- The moving thumb of a prosthetic hand; it also houses the drive that flexes it.
- Datum: flexion axis along x; z to the tip, pad side at -y. Tip about 66 mm out.
- Pivot: 4 mm barrel with 5.6 mm countersunk heads.
- Drive: a metal gear frame, 14.8 mm wide, also on the pivot. Its worm axis passes 12.6 mm behind the pivot and leans 15.3° from z. Along that axis the frame ends 10.8 mm out; a motor 12 × 10 × 30 mm follows.
- The frame has an M2 thread in each side, 4.8 mm behind the worm axis and 1.6 mm along it.
- The motor's 1.5 mm lead must leave toward the root and be held against tugging.
- Soft pad: key 9 mm wide, z 38.5 to 62, with side beads; 3.6 mm hole at z 48. A clinic must be able to push it off.
- Loads: 30 N knock at z 42; the drive slips at 1.7 N·m.
- 200 a year.

This is a thumb-shaped shell round a leaning motor, so it is powder-printed in PA12. A jig then reams the pivot bore and drills the two screw seats.

Motor and frame slide in together from the open root. The fork is 14.9 mm wide inside with cheeks of 2.15 mm. Powder printing strays by about 0.2 mm, more than the frame's 0.1 mm of play, so a fork that comes out narrow is scraped to 14.9 mm before the frame goes in; the screws draw in a wide one. The frame is held by the pivot and two countersunk M2 screws 17.5 mm from it. At slip they share 1,700 / 17.5 = 97 N. Their countersinks are 1.2 mm deep and leave 0.95 mm of straight bore in each cheek; over 0.95 × 2 mm each, that is about 26 MPa, a little over half of the 48 MPa at which printed PA12 breaks.

The motor's pocket has 0.2 mm of clearance all round. The motor hangs on its shaft and the pocket only keeps it from turning, so print errors cannot load the worm's bearings.

A channel beside the motor takes the lead, and ribs pinch its jacket by 0.15 mm a side. The pad has a pocket with bead grooves and a 4 mm peg that grips its 3.6 mm hole. A 2 mm hole runs through the peg from the back, so a pin can push the pad off.

The part in CadQuery (millimetres):

```python
"""Thumb phalanx. Origin on the flexion axis. Motor and gear frame slide in as one from its root; two screws and the pivot hold the frame."""

import math
import cadquery as cq

GAP = 0.2  # round the motor in its printed pocket
PIVOT_D = 4
PIVOT_HEAD = 5.6
PLAY = 0.05
BEAD_R = 0.7
BEAD_H = 0.5
FLEX_TILT = 15.3
PHALANX = [(-3, 8, 9, 17, 4), (7.5, 9.2, 6.2, 24, 3.2), (18.5, 9, 10.3, 28.3, 2.1), (27, 8.8, 11.8, 29.4, 2), (36.5, 9.1, 11.6, 29.9, 2.2),
           (46.5, 9.4, 11, 29.7, 2.3), (55.5, 9, 11.2, 28.9, 2.3), (61.5, 7.2, 12.4, 27, 2.2), (64.8, 4.2, 15, 24, 2), (65.8, 1, 18.4, 20.4, 2)]
THUMB_SEAT = [(11, 33), (15.8, 37), (18, 44), (18.5, 52), (19.6, 60), (23.4, 67)]  # it runs over the tip, so that a pinch lands on the pad
THUMB_FLOOR = [(22, 37), (22.6, 50), (22, 63)]
THUMB_KEY = [(4.5, 38.5), (4.5, 58), (0, 62)]
THUMB_BEAD = (20.8, 40, 52)
THUMB_PEG_D, THUMB_PEG_Z, THUMB_PEG_ROOT, THUMB_PEG_TOP, EJECT_D = 4, 48, 23.5, 16, 2
THUMB_FORK_R = 6
THUMB_W = 9.6
MODULE = 0.8
WHEEL_TEETH = 20
WORM_D = 9.2
WHEEL_R = MODULE * WHEEL_TEETH / 2
CENTRES = WHEEL_R + WORM_D / 2
BEARINGS = {"Small": (9, -7.1), "Large": (11, 5.6)}
BEARING_W = 3
WORM_Z = (BEARINGS["Small"][1], BEARINGS["Large"][1] + BEARING_W)
NUT_T = 2.2
FRAME_W = 7.4
FRAME_H = 6.8
FRAME_Z = (-8, WORM_Z[1] + NUT_T)
FRAME_SCREW_AT = (4.8, 1.6)
FRAME_SCREW = (2, 5, 4.5)
MOTOR_W = 12
MOTOR_H = 10
MOTOR_GEARS = 9
MOTOR_L = 30
MOTOR_LEAD = 26
MOTOR_WALL = 1.1
ROOF_T = 1.2
MOTOR_FACES = (FRAME_Z[0] - 0.1, FRAME_Z[1] + 0.1)  # the second is where this motor starts along the worm axis; it hangs on its shaft, and its pocket takes only the torque
LEAD_GRIP = 0.15
MOTOR_LEAD_D = 1.5


def polar(radius, degrees):
    return radius * math.cos(math.radians(degrees)), radius * math.sin(math.radians(degrees))


def flow(rows, count):
    """Rows at even steps on curves that pass through the given ones without overshooting them."""
    steps = [math.hypot(b[0] - a[0], max(abs(v - u) for u, v in zip(a[1:4], b[1:4]))) for a, b in zip(rows, rows[1:])]
    rates = [[(v - u) / h for u, v in zip(a, b)] for a, b, h in zip(rows, rows[1:], steps)]
    slopes = [rates[0], *([2 * p * q / (p + q) if p * q > 0 else 0 for p, q in zip(a, b)] for a, b in zip(rates, rates[1:])), rates[-1]]
    run, out = [0], []
    for h in steps:
        run.append(run[-1] + h)
    for i in range(count):
        s = i * run[-1] / (count - 1)
        k = min(sum(r <= s for r in run), len(steps)) - 1
        t, h = (s - run[k]) / steps[k], steps[k]
        out.append([(1 + 2 * t) * (1 - t) ** 2 * a + t * (1 - t) ** 2 * h * p + t * t * (3 - 2 * t) * b + t * t * (t - 1) * h * q
                    for a, b, p, q in zip(rows[k], rows[k + 1], slopes[k], slopes[k + 1])])
    return out


def oval_point(row, bearing):
    """A point of a full oval section; the bearing runs from the palm side (0) over +x (90) to the back (180)."""
    z, x0, x1, y0, y1, mid, palm_side, back = row
    c, s = polar(1, bearing)
    n = palm_side if c > 0 else back
    reach = (abs(c) ** n + abs(s) ** n) ** (-1 / n)
    return cq.Vector((x0 + x1) / 2 + (x1 - x0) / 2 * s * reach, mid - c * reach * (mid - y0 if c > 0 else y1 - mid), z)


def hoop(points):
    return cq.Wire.assembleEdges([cq.Edge.makeSpline(points, periodic=True, parameters=list(range(len(points) + 1)))])


def digit_skin(rows):
    """A fingertip's or thumb's body through rows of z, half width, palm side y, back y and fullness."""
    ovals = [(z, -w, w, y0, y1, (y0 + y1) / 2, n, n) for z, w, y0, y1, n in flow(rows, 34)]
    return cq.Solid.makeLoft([hoop([oval_point(row, 180 + 15 * k) for k in range(24)]) for row in ovals])


def block(x, y, z):
    """A box between pairs of coordinates."""
    return cq.Workplane("XY", origin=(x[0], y[0], z[0])).box(x[1] - x[0], y[1] - y[0], z[1] - z[0], centered=False)


def peg(at, way, d, length):
    return cq.Workplane(obj=cq.Solid.makeCylinder(d / 2, length, cq.Vector(at), cq.Vector(way)))


def countersink(at, way, head, d):
    """A 90 degree seat for a head whose face lies at the point, with room above it."""
    cone = cq.Solid.makeCone(head / 2, d / 2 - 0.1, (head - d) / 2 + 0.1, cq.Vector(at), cq.Vector(way))
    return peg(at, cq.Vector(way) * -1, head, 5).union(cq.Workplane(obj=cone))


def palm_side_of(curve):
    """All on the palm side of a spline in the side view (y, z)."""
    return (
        cq.Workplane("YZ")
        .spline(curve)
        .lineTo(-20, curve[-1][1])
        .lineTo(-20, curve[0][1])
        .close()
        .extrude(12, both=True)
    )


def gearbox(z0, z1, grow):
    w, h = MOTOR_W / 2 + grow, MOTOR_H / 2 + grow
    return block((-w, w), (-h, h), (z0, z1))


FLEX_WORM = cq.Location((0, 0, 0), (1, 0, 0), -FLEX_TILT) * cq.Location((0, CENTRES, 0))  # from the pivot


def seat_room(seat, floor, key, bead):
    """What a pad takes from its digit: all on the palm side of the seat, and the pocket with its pointed end and two grooves."""
    pocket = (
        cq.Workplane("XZ", origin=(0, 25, 0))
        .polyline([*key, *((-x, z) for x, z in key[1::-1])])
        .close()
        .extrude(43)
        .intersect(palm_side_of(floor))
    )
    room = palm_side_of(seat).union(pocket)
    for s in (1, -1):
        room = room.union(peg((s * (key[0][0] + BEAD_H - BEAD_R), bead[0], bead[1]), (0, 0, 1), 2 * BEAD_R, bead[2] - bead[1]))
    return room


face, roof, fork = MOTOR_FACES[1], FRAME_H + GAP + ROOF_T, FRAME_W + PLAY
gears, floor, end, slot = face + MOTOR_GEARS + GAP, -MOTOR_H / 2 - MOTOR_LEAD_D - 2 * GAP, face + MOTOR_LEAD + 1, MOTOR_LEAD_D / 2 + GAP

root = (
    cq.Workplane("YZ")
    .polyline([(-CENTRES, -THUMB_FORK_R), (1.5, -5), (roof, 0.4), (roof, face + 2.5), (-3, face + 2.5), (-9, 7), (-CENTRES - 1.5, THUMB_FORK_R - 0.2)])
    .close()
    .extrude(THUMB_W, both=True)
    .edges(cq.selectors.NearestToPointSelector((0, 1.5, -5)))
    .fillet(3)
    .edges(cq.selectors.NearestToPointSelector((0, roof, 0.4)))
    .fillet(2)
    .union(peg((-THUMB_W, -CENTRES, 0), (1, 0, 0), 2 * THUMB_FORK_R, 2 * THUMB_W))
    .intersect(block((-THUMB_W, THUMB_W), (-25, roof), (-20, 20)).edges("|Z and >Y").fillet(2.5))
    .union(gearbox(face, gears + MOTOR_WALL, GAP + MOTOR_WALL).edges("|Z").fillet(MOTOR_WALL))
)

can = peg((0, 0, gears), (0, 0, 1), MOTOR_W + 2 * GAP, face + MOTOR_L + GAP - gears).intersect(gearbox(gears, face + MOTOR_L + GAP, GAP))
lead = (  # the lead comes out on the pad side, short of the pad
    cq.Workplane("YZ")
    .polyline([(0, 0), (0, end), (floor, end), (floor, end - 7), (-12, end - 9), (-12, 0)])
    .close()
    .extrude(slot, both=True)
)
room = block((-fork, fork), (-25, FRAME_H + GAP), (-20, face)).union(gearbox(-20, gears, GAP)).union(can).union(lead)
for s in (1, -1):
    for z in (gears - 1, gears + 2):  # ribs grip its jacket
        room = room.cut(peg((s * (slot - GAP - LEAD_GRIP + 0.8), -MOTOR_H / 2 - GAP, z), (0, -1, 0), 1.6, 8))
room = room.union(block((-fork, fork), (-25, -MOTOR_H / 2 - GAP - MOTOR_WALL), (0, face + 2)))

post = (
    cq.Workplane("XZ", origin=(0, THUMB_PEG_ROOT, THUMB_PEG_Z))
    .circle(THUMB_PEG_D / 2)
    .extrude(THUMB_PEG_ROOT - THUMB_PEG_TOP)
    .faces("<Y")
    .edges()
    .fillet(1)
)

phalanx = (
    cq.Workplane(obj=digit_skin(PHALANX))
    .union(cq.Workplane(obj=root.val().moved(FLEX_WORM)))
    .cut(cq.Workplane(obj=room.val().moved(FLEX_WORM)))
    .cut(seat_room(THUMB_SEAT, THUMB_FLOOR, THUMB_KEY, THUMB_BEAD))
    .union(post)
    .cut(peg((0, 34, THUMB_PEG_Z), (0, -1, 0), EJECT_D, 25))  # a pin through here pushes the pad off
    .cut(peg((0, 34, THUMB_PEG_Z), (0, -1, 0), 3.8, 5.2))
    .cut(peg((-14, 0, 0), (1, 0, 0), PIVOT_D, 28))
)
for s in (1, -1):
    screw = (FLEX_WORM * cq.Location((s * THUMB_W, *FRAME_SCREW_AT))).toTuple()[0]
    phalanx = (
        phalanx.cut(countersink((s * THUMB_W, 0, 0), (-s, 0, 0), PIVOT_HEAD, PIVOT_D))
        .cut(peg(screw, (-s, 0, 0), FRAME_SCREW[0] + 0.1, THUMB_W - FRAME_W + 0.5))
        .cut(countersink(screw, (-s, 0, 0), FRAME_SCREW[2], FRAME_SCREW[0] + 0.1))
    )

result = phalanx
```
